- Joins a removable hand lever to the hub on the end of an operating shaft.
- Datum: the shaft's axis.
- Hub: 35 mm in diameter, with a spigot of 30 mm, 4 mm long, to which the part is welded.
- Lever: a flat bar 6 mm thick, with a plain middle of 80 x 54 mm. It has four tapped M6 holes on a rectangle of 48 x 28 mm, the long side along the lever. Its screws are M6 x 12, put in from the hub's side, and may not stand out beyond the lever.
- The shaft's end lies 5 mm beyond the hub's shoulder and must not touch the lever.
- A hook stick pulls the lever with 250 N, 254 mm from the axis, either way.
- Outdoors, in rain. 1,500 a year.

The lever brings 250 N × 254 mm = 64 N m. The four screws sit 27.8 mm from the axis, so each carries about 570 N, which is little for an M6.

A 6 mm plate suits everything around it. A 12 mm screw then ends flush with the lever's outer face, the 4 mm spigot stays inside the hole, and the shaft's end stops 1 mm short of the lever.

The outline is a rectangle of 64 x 44 mm with 6 mm corners. It lies fully on the lever's plain middle and leaves 8 mm from each screw's centre to the edges. Between the screw holes and the 30.2 mm centre hole 9 mm of metal remains.

S235 welds readily to the hub. Laser cutting makes the outline and all five holes; the screw holes are a clear 6.6 mm. Flange and hub are zinc-plated together after welding.

CAD program (OpenSCAD, mm):

```openscad
// Lever flange.

$fn = 96;

LEVER_SCREWS = [48, 28];
WELD_PLAY = 0.2; // of the cut hole on the hub's spigot that it is welded to
SIDES = [-1, 1];

HUB_SPIGOT = 30;
CRANK_T = 6;

SIZE = [64, 44];
CORNER_R = 6;
SCREW_HOLE = 6.6;

module corners(size) {
    for (i = SIDES, j = SIDES)
        translate([i * size[0] / 2, j * size[1] / 2])
            children();
}

linear_extrude(height = CRANK_T)
    difference() {
        offset(r = CORNER_R)
            square([SIZE[0] - 2 * CORNER_R, SIZE[1] - 2 * CORNER_R], center = true);
        circle(d = HUB_SPIGOT + WELD_PLAY);
        corners(LEVER_SCREWS)
            circle(d = SCREW_HOLE);
    }
```
